One side of a welding positioner's chassis; it holds a trunnion of the tilting cradle. Datum: tilt axis, x rearward, z up, in mm.

- Trunnion, 70 diameter, lowered in from above.
- Bearing bracket outside: M14 at (88, −24), (104, −81), (45, −79); 12 mm dowel at (101, −52), its hole reamed through bracket and plate once the bracket is adjusted. Up to 58 kN.
- Height pins, 40 diameter: x 724.5 and 949.5, z −698 and −218; 57 kN each.
- Stop block inside: M12 bolts at (301.5, −6), (240.5, 32).
- Front plate's tab, 44 by 6.35, at (469, −484). Rear plate's front face at x = 1078, with 44 mm tabs at z −696 and −128. Roof underside at z = 56.
- Crane sling: allow 5.2 kN (half the lift) upward at (1070, −7), 108 outside the plate, through a 60 mm eye.
- At full tilt a table's underside lies on a 45° line, 133 below and ahead of the axis, reaching 225 rearward along it. Clear it.
- 60 a year.

A single 15.88 mm plate in S235 can take all these interfaces. A height pin bears on it with 57,000/(15.88 × 40) = 90 MPa. It is plasma-cut, bent once and drilled.

The trunnion comes from above, so its way in is a 102 mm slot, open at the top and rounded about the tilt axis. The front edge slopes at about 41° from vertical and passes some 11 mm clear of the tilted table.

The upper rear corner is bent outward to form the lifting ear, which saves a separate bracket. The sling then pulls in the ear's own plane: 5,200 × 108 on a section 126 mm high gives about 13 MPa. A 9 mm relief slot below the ear lets it bend without tearing the plate.

A slot and two edge notches take the cross plates' tabs. The notches locate the rear plate for welding, within 1 mm up and down. The slot is 12 mm wide and leaves the front plate's tab 2.8 mm of play each way along x and about 5 mm up and down, so that plate must be set to a gauge before it is welded. The M14 holes are threaded in the plate; the stop's M12 bolts pass through. The dowel's hole is not drilled with the rest, but reamed to 11.98 mm with the adjusted bracket bolted on.

The part in CadQuery (millimetres):

```python
"""Near side plate. Here x is rearward from the tilt axis and y is up from the floor, so the brief's z = 0 is y = 1158. The inner face lies on z = 0; the ear bends outward, toward +z."""

import cadquery as cq
from math import acos, atan2, cos, degrees, hypot, radians, sin


def polar(radius, angle, centre=(0, 0)):
    return (centre[0] + radius * cos(radians(angle)), centre[1] + radius * sin(radians(angle)))


def circle_of(count, radius, first=0, centre=(0, 0)):
    return [polar(radius, first + 360 * k / count, centre) for k in range(count)]


def turned(point, angle, centre=(0, 0)):
    return polar(hypot(*point), degrees(atan2(point[1], point[0])) + angle, centre)


PLATE = 6.35
SIDE_T = 15.88
AXIS_Z = 1158  # height of the tilt axis above the floor
SIDE_NOSE_X, SIDE_NOSE_Z, SIDE_NOSE_R = -95, 1107, 40
SIDE_HEEL_X, SIDE_REAR_X, SIDE_BOTTOM, SIDE_TOP = 539, 1088, 374, 1214
TRUNNION_SLOT = 102  # open upward, behind the bearing
FRONT_X = 466
FRONT_TAB_Z, TAB_H, TAB_PLAY, TAB_SLOT_W = 674, 44, 1, 12
REAR_X, REAR_TAB_Z = 1078, (462, 1030)
EAR_X, EAR_REACH, EAR_ROOT, EAR_BEND_R, EAR_RELIEF = 1062, 108, 126, 25, (64, 9)
EYE_R = 47
EYE_HOLE = 60
STOP_CENTRE, STOP_ANGLE, STOP_BOLTS = (271, 13), -32, 72
POST_X = 837
STEP = 160
PIN_Z = 460
PIN_SPAN = 225
PIN_HOLE = 40.5
POST_ROWS = [PIN_Z + k * STEP for k in range(4)]
PIN_ROWS = (POST_ROWS[0], POST_ROWS[-1])
PIN_X = (POST_X - PIN_SPAN / 2, POST_X + PIN_SPAN / 2)
UNIT_ANGLE = -38
UNIT_BOLTS = [(84, 35), (132, 0), (84, -35)]
UNIT_HOLES = [turned(p, UNIT_ANGLE, (0, AXIS_Z)) for p in UNIT_BOLTS]
UNIT_DOWEL = (112, 21)
UNIT_DOWEL_D = 12
UNIT_DOWEL_HOLE = UNIT_DOWEL_D - 0.02
NEAR_DOWELS = [UNIT_DOWEL]
CLEARANCE = {4: 4.5, 5: 5.5, 6: 6.6, 10: 11, 12: 13.5, 14: 15.5, 16: 17.5, 20: 22}
STOP_HOLES = circle_of(2, STOP_BOLTS / 2, STOP_ANGLE, (STOP_CENTRE[0], STOP_CENTRE[1] + AXIS_Z))
SIDE_PIN_HOLES = [(x, z) for x in PIN_X for z in PIN_ROWS]
NEAR_DOWEL_HOLES = [turned(spot, UNIT_ANGLE, (0, AXIS_Z)) for spot in NEAR_DOWELS]


def eye_outline(plane, reach, root):
    """A lifting eye that stands on the plane's y axis and reaches along its x axis."""
    lean = degrees(atan2(root / 2, -reach) - acos(EYE_R / hypot(reach, root / 2)))
    upper, lower = polar(EYE_R, lean, (reach, 0)), polar(EYE_R, -lean, (reach, 0))
    return (
        cq.Workplane(plane)
        .moveTo(0, -root / 2)
        .lineTo(*lower)
        .threePointArc((reach + EYE_R, 0), upper)
        .lineTo(0, root / 2)
        .close()
        .moveTo(reach, 0)
        .circle(EYE_HOLE / 2)
    )


holes = [(STOP_HOLES, CLEARANCE[12]), (NEAR_DOWEL_HOLES, UNIT_DOWEL_HOLE)]

foot, bend_x, bend_z = SIDE_TOP - EAR_ROOT, EAR_X - EAR_BEND_R, SIDE_T + EAR_BEND_R

plate = (
    cq.Workplane("XY")
    .polyline([
        (SIDE_NOSE_X, SIDE_TOP),
        (SIDE_NOSE_X, SIDE_NOSE_Z),
        (SIDE_HEEL_X, SIDE_BOTTOM),
        (SIDE_REAR_X, SIDE_BOTTOM),
        (SIDE_REAR_X, foot),
        (bend_x, foot),
        (bend_x, SIDE_TOP),
    ])
    .close()
    .extrude(SIDE_T)
    .edges("|Z").edges("<X").edges(">Y").fillet(SIDE_NOSE_R)
    .edges("|Z").edges("<Y").edges("<X").fillet(20)
    .moveTo(SIDE_REAR_X, foot - EAR_RELIEF[1] / 2)
    .slot2D(2 * EAR_RELIEF[0], EAR_RELIEF[1])
    .cutBlind(SIDE_T)
    .moveTo(0, AXIS_Z + TRUNNION_SLOT)
    .slot2D(3 * TRUNNION_SLOT, TRUNNION_SLOT, 90)
    .cutBlind(SIDE_T)
    .pushPoints([(SIDE_REAR_X, z) for z in REAR_TAB_Z])
    .rect(2 * (SIDE_REAR_X - REAR_X), TAB_H + 2 * TAB_PLAY)
    .cutBlind(SIDE_T)
    .moveTo(FRONT_X + PLATE / 2, FRONT_TAB_Z)
    .slot2D(TAB_H + TAB_SLOT_W, TAB_SLOT_W, 90)
    .cutBlind(SIDE_T)
)

for places, diameter in [(SIDE_PIN_HOLES, PIN_HOLE), (UNIT_HOLES, 14)] + holes:
    plate = plate.pushPoints(places).circle(diameter / 2).cutBlind(SIDE_T)

bend = (
    cq.Workplane("YZ", origin=(bend_x, 0, 0))
    .moveTo(foot, 0)
    .rect(EAR_ROOT, SIDE_T, centered=False)
    .revolve(90, (0, bend_z), (-1, bend_z))
)

eye_plane = cq.Plane(origin=(EAR_X, foot + EAR_ROOT / 2, bend_z), xDir=(0, 0, 1), normal=(1, 0, 0))
eye = eye_outline(eye_plane, EAR_REACH - EAR_BEND_R, EAR_ROOT).extrude(SIDE_T)

result = plate.union(bend).union(eye)
```
